A micro servo opens and closes a rover's two-finger gripper through this crank, which also turns a second crank by gearing. Datum: the servo's shaft, heights from the plate under the crank.

The servo's case rises to 0.7 mm within 17.7 mm of the shaft, its tower to 4.5 within 9.3. Its horn reaches from 4.8 to 8.9: a 7 mm hub tapering to a 4 mm round end 14 mm out, the arm being the top 1.5 mm. The horn points along the crank's arm, and nothing else guides the crank.

The finger's pin stands 37 mm from the shaft, with a 4.95 mm journal 10.2 mm long. The second crank's axis is 43.75 mm away; it has seven 20-degree involute teeth of module 1.5 on a 29-tooth circle. A fixed pad sits at 10.3.

Seen from above, the arm stands 86 degrees clockwise from the line that runs from the servo's shaft to the second crank's axis when the gripper is shut, and 143 when it is open; at 88 a gap between the second crank's teeth lies on that line. Travel is 57 degrees, torque 0.06 N m running and 0.18 stalled. Indoor use, 50 a year.

The horn is this crank's only pivot, so its fit matters most. A blind pocket in the underside follows the horn's outline with only 0.1 mm to spare, a tight push. It is 8.9 mm deep and leaves a 0.9 mm roof. Shallower round pockets clear the case and the tower by about half a millimetre.

The crank is 9.8 mm thick and runs 0.2 mm above the plate. That leaves 0.3 mm under the pad, so it can't climb off the horn.

Six teeth are enough, since 57 degrees pass 57 / 12.4 = 4.6 of them. Half the stall torque crosses the mesh while both fingers share the load, and all of it if the second crank's finger jams alone: 180 / 21.75 = 8 N on a tooth nearly 10 mm wide, which is little even for a print.

The arm tapers from 11.5 to 10 mm and leaves 2.5 mm of wall round a 5 mm hole, reamed so the journal has 0.05 mm of play. I print it in PLA, top face down, so the pockets open upward, with five perimeters to make the teeth solid.

CAD program (FreeCAD, mm):

```python
"""Servo crank. The right crank. Its underside clears the servo's case and tower, and the horn keys into a blind pocket.

The origin is on the shaft at the crank's underside, 0.2 above the plate.
SERVO_ABOVE, SERVO_TOWER and HORN_Z count from the plate's underside, 3 below its top.
"""

import math
import FreeCAD as App
import Part
from FreeCAD import Vector

EDGE = 0.4
DECK_TOP = 54
MODULE, TEETH, SECTOR_TEETH, PRESSURE_ANGLE, TOOTH_PLAY = 1.5, 29, 6, 20, 0.1
DISC_R = MODULE * (TEETH / 2 - 1.25)
ARM_L, ARM_ROOT_W, ARM_END_W, CRANK_T = 37, 11.5, 10, 9.8
TOE_IN = 2  # at rest the arm points inward by this angle, and the first tooth straight at the second crank
RUN_GAP = 0.2
PIN_HOLE = 5
BASE_T = 3
LEG_H = 9
BASE_UNDER = DECK_TOP + LEG_H
BASE_TOP = BASE_UNDER + BASE_T
CRANK_Z = BASE_TOP + RUN_GAP
SERVO_ABOVE = 3.7
SERVO_TOWER = 7.5
HORN_Z = 7.8
HORN_H = 4.1
HORN_HUB_D = 7
HORN_TIP_D = 4
HORN_L = 14
HORN_FIT = 0.1  # a tight push in the crank's pocket, since this is one of the linkage's pivots


def tapered_bar(length, root_d, tip_d):
    """A bar from the origin toward -y with round ends."""
    lean = math.asin((root_d - tip_d) / 2 / length)
    c, s = math.cos(lean), math.sin(lean)
    root_right = Vector(root_d / 2 * c, -root_d / 2 * s, 0)
    root_left = Vector(-root_d / 2 * c, -root_d / 2 * s, 0)
    tip_left = Vector(-tip_d / 2 * c, -length - tip_d / 2 * s, 0)
    tip_right = Vector(tip_d / 2 * c, -length - tip_d / 2 * s, 0)
    return Part.Face(Part.Wire([
        Part.Arc(root_right, Vector(0, root_d / 2, 0), root_left).toShape(),
        Part.LineSegment(root_left, tip_left).toShape(),
        Part.Arc(tip_left, Vector(0, -length - tip_d / 2, 0), tip_right).toShape(),
        Part.LineSegment(tip_right, root_right).toShape(),
    ]))


def gear_tooth():
    """One involute tooth on the +x axis."""
    pitch_r, angle = MODULE * TEETH / 2, math.radians(PRESSURE_ANGLE)
    base_r = pitch_r * math.cos(angle)
    half = (math.pi * MODULE / 2 - TOOTH_PLAY) / 2 / pitch_r + math.tan(angle) - angle
    flank = []
    for k in range(6):
        roll = math.sqrt(((pitch_r + MODULE) / base_r) ** 2 - 1) * (k + 1) / 6
        r, turn = base_r * math.hypot(1, roll), half - roll + math.atan(roll)
        flank.append(Vector(r * math.cos(turn), r * math.sin(turn), 0))
    mirrored = [Vector(p.x, -p.y, 0) for p in flank]
    upper, lower = Part.BSplineCurve(), Part.BSplineCurve()
    upper.interpolate(flank)
    lower.interpolate(mirrored)
    root = Part.makePolygon([flank[0], Vector(DISC_R - 1, flank[0].y, 0),
                             Vector(DISC_R - 1, -flank[0].y, 0), mirrored[0]])
    tip = Part.LineSegment(mirrored[-1], flank[-1]).toShape()
    return Part.Face(Part.Wire([lower.toShape(), tip, upper.toShape()] + root.Edges))


def crank_blank(first_tooth, count):
    """A disc with an arm toward -y and a sector of teeth that runs counter-clockwise from an angle."""
    up = Vector(0, 0, CRANK_T)
    disc = Part.makeCylinder(DISC_R, CRANK_T)
    arm = tapered_bar(ARM_L, ARM_ROOT_W, ARM_END_W).extrude(up)
    tooth = gear_tooth().extrude(up)
    teeth = [tooth.rotated(Vector(0, 0, 0), Vector(0, 0, 1), first_tooth + i * 360 / TEETH) for i in range(count)]
    crank = disc.multiFuse([arm] + teeth).removeSplitter()
    hole = Part.makeCylinder(PIN_HOLE / 2, CRANK_T + 2, Vector(0, -ARM_L, -1))
    sink = Part.makeCone(PIN_HOLE / 2, PIN_HOLE / 2 + EDGE, EDGE, Vector(0, -ARM_L, CRANK_T - EDGE))
    return crank.cut(hole).cut(sink)


sunk = CRANK_Z - BASE_UNDER
crank = crank_blank(-TOE_IN, SECTOR_TEETH)
crank = crank.cut(Part.makeCylinder(DISC_R - 1.8, SERVO_ABOVE - sunk + 0.5))
crank = crank.cut(Part.makeCylinder(10, SERVO_TOWER - sunk + 0.5))
horn = tapered_bar(HORN_L, HORN_HUB_D + HORN_FIT, HORN_TIP_D + HORN_FIT)
crank = crank.cut(horn.extrude(Vector(0, 0, HORN_Z + HORN_H - sunk + RUN_GAP)))

result = crank.removeSplitter()
Part.show(result)
```
